Three handles turn this shaft to raise and lower the head of a magnetic drill. Measure from the middle of the rack, positive toward the handles.

- Rack: module 1.5, 20°, 16 mm wide. Its pitch line is 9.45 mm from the shaft's axis and its tips 7.95 mm.
- Bush: 28 mm bore from 37.2 to 45, with a flange face at 45.
- Far bearing: 15 mm bore, from -47 to -40. An end disc is drawn against it by an M6 screw.
- Handles: three 10 mm rods with M8 x 1 ends, 120° apart. They lean 20° outward from the plane of rotation and meet the axis at 51.5.

The shaft has to go in from the handle side with the rack in place. The rack carries 2,500 N, and the hands act 146 mm from the axis. Expect grit and coolant. We build 3,000 a year.

Hand force decides the pinion: 12 teeth give a 9 mm radius, so 2,500 N asks for 2,500 x 9 / 146 = 154 N before friction. So few teeth would be undercut, hence a profile shift of 0.3.

Pinion, shaft and hub are one piece of 42CrMo4, turned and hobbed, with the teeth induction hardened against pitting. Pinion and far end go in through the bush and past the rack. The pinion is 21.5 mm across and clears the 28 mm bore; the 15 mm necks clear the rack's tips by 0.45 mm. Teeth 18 mm wide cover the rack with 1 mm to spare on each side.

Between its bearings the shaft sees about 56 N·m of bending, or 165 MPa at the 15.15 mm root.

The 38 mm hub bears on the bush's flange. Each handle has an M8 x 1 thread below a reamed 10 mm socket, so the socket takes the bending and the thread only holds the rod in.

CAD program (FreeCAD, mm):

```python
"""Feed shaft."""

import FreeCAD as App
import Part
from FreeCAD import Vector
from math import acos, cos, degrees, pi, radians, sin, tan

PITCH = {3: 0.5, 4: 0.7, 5: 0.8, 6: 1, 8: 1, 10: 1.5, 12: 1.5, 16: 1.5}
EYE_FAR = 47
FEED_PINION, FEED_FACE, FEED_NECK, FEED_NECK_END, FEED_JOURNAL = (1.5, 12, 0.3), 18, 15, 33, 28  # module, teeth, shift
HUB_D, HUB_END_D, HUB_BACK, HUB_CONE, HUB_END = 38, 33, 45, 52, 65
HANDLE_ROOT, HANDLE_TILT, HANDLE_SEAT, HANDLE_ANGLES = 51.5, 20, 12, (60, 180, 300)
ROD_D = 10
ROD_THREAD = 7
SPIGOT_L = 9
BACKLASH = 0.06
TOPPING = 0.4


def polar(r, angle):
    return r * cos(radians(angle)), r * sin(radians(angle))


def tip_d(module, teeth, shift):
    return module * (teeth + 2 + 2 * shift - 2 * TOPPING * max(shift, 0))


def turned(outline):
    """A solid of revolution about Z from (diameter, z) points."""
    points = [Vector(d / 2, 0, z) for d, z in outline]
    face = Part.Face(Part.makePolygon(points + points[:1]))
    return face.revolve(Vector(0, 0, 0), Vector(0, 0, 1), 360)


def stepped(z, *runs, edge=0.5):
    """The (diameter, z) points of a shaft from z up, through runs of (diameter, end), with chamfered ends."""
    points = []
    for d, end in runs:
        points += [(d, z), (d, end)]
        z = end
    (d0, z0), (d1, z1) = points[0], points[-1]
    return [(d0 - 2 * edge, z0), (d0, z0 + edge), *points[1:-1], (d1, z1 - edge), (d1 - 2 * edge, z1)] if edge else points


def shaft(outline):
    return turned([(0, outline[0][1]), *outline, (0, outline[-1][1])])


def tapped(m, length):
    """A blind thread that goes down from z = 0, with the tap drill's run-out."""
    return shaft(stepped(-length - 2 * PITCH[m], (m - PITCH[m], -length), (m, 0), edge=0))


def tooth_gaps(gear, z0, z1):
    """The gaps of a 20 degree involute gear; a tooth lies on +x."""
    module, teeth, shift = gear
    base, root, tip = module * teeth / 2 * cos(radians(20)), module * (teeth / 2 + shift - 1.25), tip_d(*gear) / 2 + 0.1
    involute = lambda a: tan(a) - a
    half = (pi / 2 + 2 * shift * tan(radians(20)) - BACKLASH / module) / teeth + involute(radians(20))
    flank = lambda r: Vector(*polar(r, degrees(pi / teeth - half + involute(acos(min(base / r, 1))))), z0)
    start = max(base, root + 0.2)
    below = lambda p: Vector(p.x, -p.y, p.z)
    middle = flank(0.6 * start + 0.4 * tip)
    outer = Vector(tip + 0.2, 0, z0)
    edges = [
        Part.LineSegment(below(flank(root)), flank(root)),
        Part.LineSegment(flank(root), flank(start)),
        Part.Arc(flank(start), middle, flank(tip)),
        Part.LineSegment(flank(tip), outer),
        Part.LineSegment(outer, below(flank(tip))),
        Part.Arc(below(flank(tip)), below(middle), below(flank(start))),
        Part.LineSegment(below(flank(start)), below(flank(root))),
    ]
    gap = Part.Face(Part.Wire([e.toShape() for e in edges])).extrude(Vector(0, 0, z1 - z0))
    return [gap.rotated(Vector(0, 0, 0), Vector(0, 0, 1), (i + 0.5) * 360 / teeth) for i in range(teeth)]


FEED_OUTLINE = [*stepped(-EYE_FAR, (FEED_NECK, -FEED_FACE / 2), (tip_d(*FEED_PINION), FEED_FACE / 2), (FEED_NECK, FEED_NECK_END), (FEED_JOURNAL - 0.1, HUB_BACK))[:-2],
                (FEED_JOURNAL - 0.1, HUB_BACK), (HUB_D, HUB_BACK), (HUB_D, HUB_CONE), (HUB_END_D + 0.4, HUB_END - 1), (HUB_END_D - 1.6, HUB_END)]


def seat_cone(d):
    """Where the drill's point, on which a handle's spigot seats, is d across."""
    return (d - 8) / 2 / tan(radians(59))


def handle_place(angle):
    """A handle's axis, in the feed shaft's coordinates."""
    return (
        App.Placement(Vector(0, 0, HANDLE_ROOT), App.Rotation(Vector(0, 0, 1), angle))
        * App.Placement(Vector(0, 0, 0), App.Rotation(Vector(0, 1, 0), 90 - HANDLE_TILT))
    )


part = shaft(FEED_OUTLINE)
for gap in tooth_gaps(FEED_PINION, -FEED_FACE / 2, FEED_FACE / 2):
    part = part.cut(gap)
part = part.cut(tapped(6, 15).rotated(Vector(0, 0, 0), Vector(1, 0, 0), 180).translated(Vector(0, 0, -EYE_FAR)))

socket = tapped(8, ROD_THREAD + 1.5).fuse(shaft([(8, 0), (ROD_D, seat_cone(ROD_D)), (ROD_D, SPIGOT_L)])).removeSplitter()
for a in HANDLE_ANGLES:
    hole = socket.copy()
    hole.Placement = handle_place(a) * App.Placement(Vector(0, 0, HANDLE_SEAT), App.Rotation())
    part = part.cut(hole)

result = part.removeSplitter()
Part.show(result)
```
